In a welding robot's elbow, a belt drives a hollow reducer, and the torch cable runs through the middle of both. This is the driven wheel on the reducer's input. We make 400 robots a year, with one in each.

Datum: the rear end face of the reducer's input, on its axis. The input is 75.96 mm outside and 56 mm in the bore, with six M4 threads, 10 mm deep, on a 67 mm circle. The belt is HTD 5M, 9 mm wide, with its middle 36.5 mm behind the datum. It comes from a 26-tooth pulley that has flanges on both sides, and the reduction must be 54:26.

A fixed sleeve of 53.8 mm passes through the middle. A cover closes the room 48 mm behind the datum; round the axis the room is 106 mm across. Peak torque is 2.8 N m and top speed 2,450 rpm. Low inertia helps. The room is dry.

The wheel must carry the belt 36.5 mm behind the reducer and stay open in the middle, so it is a toothed rim on a long hollow hub. At 2.8 N m the belt pulls only 2.8 / 0.043 = 65 N, which 6061-T6 carries at low inertia. It is turned, the 54 grooves are cut, and it is anodised against belt wear.

The bore is 56 mm, flush with the input's and 1.1 mm clear of the fixed sleeve all round. A 2 mm deep skirt, 76 mm inside, fits over the input and centres the wheel. The screws then only clamp.

The toothed band is 14 mm wide for a 9 mm belt. It needs no flanges, since the motor's pulley guides the belt. The rear face ends 44 mm behind the datum, 4 mm from the cover.

Six M4 x 45 screws go in from the rear. Their heads lie in counterbores 7 mm deep, which leaves 8 mm in the threads.

CAD program (build123d, mm):

```python
"""J4 pulley. Its rear face lies on z = 0 and z points to the reducer, so the brief's datum is at z = 44.

J4_INPUT_END and J4_PULLEY_END are places along the elbow; only their difference, the 44 mm, counts here.
"""

import math
from typing import NamedTuple
from build123d import *

def slot(x, y, length, width):
    return [(x - (length - width) / 2, y, width / 2), (x + (length - width) / 2, y, width / 2)]


def polar(r, angle):
    return r * math.cos(math.radians(angle)), r * math.sin(math.radians(angle))


def circle_of(count, pcd, start=0):
    return [polar(pcd / 2, start + 360 * k / count) for k in range(count)]


def under_face(x, y, z):
    return Plane((x, y, z), (1, 0, 0), (0, 0, -1))


CLEARANCE = {3: 3.4, 4: 4.5, 5: 5.5, 6: 6.6, 8: 9, 10: 11}


class Pocket(NamedTuple):
    """A milled face, recess or bore: all within the outline goes, from `over` above the face to `depth` below it."""
    face: Plane
    outline: list
    depth: float = 0
    over: float = 0
    lead: float = 0  # chamfer at the mouth of a bore


class Holes(NamedTuple):
    """Drilled holes, tapped if they have a pitch; `sink` is a counterbore's diameter and depth."""
    face: Plane
    at: list
    d: float
    depth: float
    pitch: float = 0
    through: bool = False
    sink: tuple = ()
    over: float = 0


def clear(face, at, size, depth, **more):
    return Holes(face, at, CLEARANCE[size], depth, through=True, **more)


BELT_PITCH = 5
BELT_LAND = 0.57
GROOVE_WIDE, GROOVE_DEEP = 3.2, 2.2
J4_TEETH = (54, 26, 85)


def pitch_radius(teeth):
    return teeth * BELT_PITCH / math.tau


J4_INPUT_D, J4_INPUT_END, J4_BORE, J4_PULLEY_SCREWS = 76, 204, 56, circle_of(6, 67)
J4_PULLEY_END = 160
J4_PULLEY_WIDE = 14
J4_PULLEY_HUB = 80
J4_PULLEY_RECESS = 2


def arcs(outline, inset=0):
    """Centre, radius, start angle and sweep of each arc of an outline that is drawn in by inset."""
    normals = [math.atan2(y1 - y0, x1 - x0) - math.acos((r0 - r1) / math.hypot(x1 - x0, y1 - y0)) for (x0, y0, r0), (x1, y1, r1) in zip(outline, outline[1:] + outline[:1])]
    return [(x, y, r - inset, a, (b - a) % math.tau if r > 0 else -((a - b) % math.tau)) for (x, y, r), a, b in zip(outline, normals[-1:] + normals, normals)]


def profile(outline, inset=0):
    if len(outline) == 1:
        return Wire.make_circle(outline[0][2] - inset, Plane((*outline[0][:2], 0)))
    bends = [[Vector(x + r * math.cos(a + sweep * f), y + r * math.sin(a + sweep * f)) for f in (0, 0.5, 1)] for x, y, r, a, sweep in arcs(outline, inset)]
    return Wire([edge for bend, following in zip(bends, bends[1:] + bends[:1]) for edge in (Edge.make_three_point_arc(*bend), Edge.make_line(bend[2], following[0]))])


def prism(outline, plane, low, high, inset=0):
    return Solid.extrude(plane.offset(low) * Face(profile(outline, inset)), plane.z_dir * (high - low))


def turned(points, plane=Plane.XY):
    """A solid of revolution about the plane's normal, from points (radius, height) or (radius, height, fillet)."""
    face = Face(Wire.make_polygon([(r, 0, z) for r, z, *_ in points]))
    for r, z, radius in (p for p in points if len(p) == 3):
        face = face.fillet_2d(radius, [face.vertices().sort_by_distance((r, 0, z))[0]])
    return plane * Solid.revolve(face, 360, Axis.Z)


def drill_depth(holes):
    """How deep the drill's full diameter goes."""
    return holes.depth + (0.3 if holes.through else 3 * holes.pitch)


def cutters(feature):
    """What the tools take away for a Pocket or for Holes."""
    if isinstance(feature, Pocket):
        if not feature.lead:
            return [prism(feature.outline, feature.face, -feature.depth, feature.over)]
        r = feature.outline[0][2]
        return [turned([(0, -feature.depth), (r, -feature.depth), (r, -feature.lead), (r + feature.lead, 0), (0, 0)], feature.face)]
    r, core, end = feature.d / 2, (feature.d - feature.pitch) / 2, -drill_depth(feature)
    tip = [(0, end), (r, end)] if feature.through else [(0, end - 0.6 * core), (core, end), *([(core, -feature.depth), (r, -feature.depth)] if feature.pitch else [])]
    mouth = [(r, -feature.sink[1]), (feature.sink[0] / 2, -feature.sink[1]), (feature.sink[0] / 2, feature.over)] if feature.sink else [(r, feature.over)]
    hole = turned([*tip, *mouth, (0, feature.over)])
    return [feature.face.location * Pos(x, y) * hole for x, y in feature.at]


def machine(*features):
    for feature in features:
        add(cutters(feature), mode=Mode.SUBTRACT)


def pulley_radius(teeth):
    return pitch_radius(teeth) - BELT_LAND


def pulley_grooves(teeth, low, high):
    groove = prism(slot(pulley_radius(teeth) - GROOVE_DEEP + 3, 0, 6, GROOVE_WIDE), Plane.XY, low, high)
    return [Rot(0, 0, 360 * k / teeth) * groove for k in range(teeth)]


J4_PULLEY_LENGTH = J4_INPUT_END - J4_PULLEY_END
J4_PULLEY_PROFILE = [(J4_BORE / 2, 0), (pulley_radius(J4_TEETH[0]), 0), (pulley_radius(J4_TEETH[0]), J4_PULLEY_WIDE), (J4_PULLEY_HUB / 2, J4_PULLEY_WIDE),
                     (J4_PULLEY_HUB / 2, J4_PULLEY_LENGTH + J4_PULLEY_RECESS), (J4_INPUT_D / 2 + 0.4, J4_PULLEY_LENGTH + J4_PULLEY_RECESS),
                     (J4_INPUT_D / 2, J4_PULLEY_LENGTH + J4_PULLEY_RECESS - 0.4), (J4_INPUT_D / 2, J4_PULLEY_LENGTH), (J4_BORE / 2, J4_PULLEY_LENGTH)]
J4_PULLEY_HOLES = clear(under_face(0, 0, 0), J4_PULLEY_SCREWS, 4, J4_PULLEY_LENGTH, sink=(7.5, 7))

with BuildPart() as pulley:
    add(turned(J4_PULLEY_PROFILE))
    add(pulley_grooves(J4_TEETH[0], 0, J4_PULLEY_WIDE), mode=Mode.SUBTRACT)
    machine(J4_PULLEY_HOLES)

result = pulley.part
```
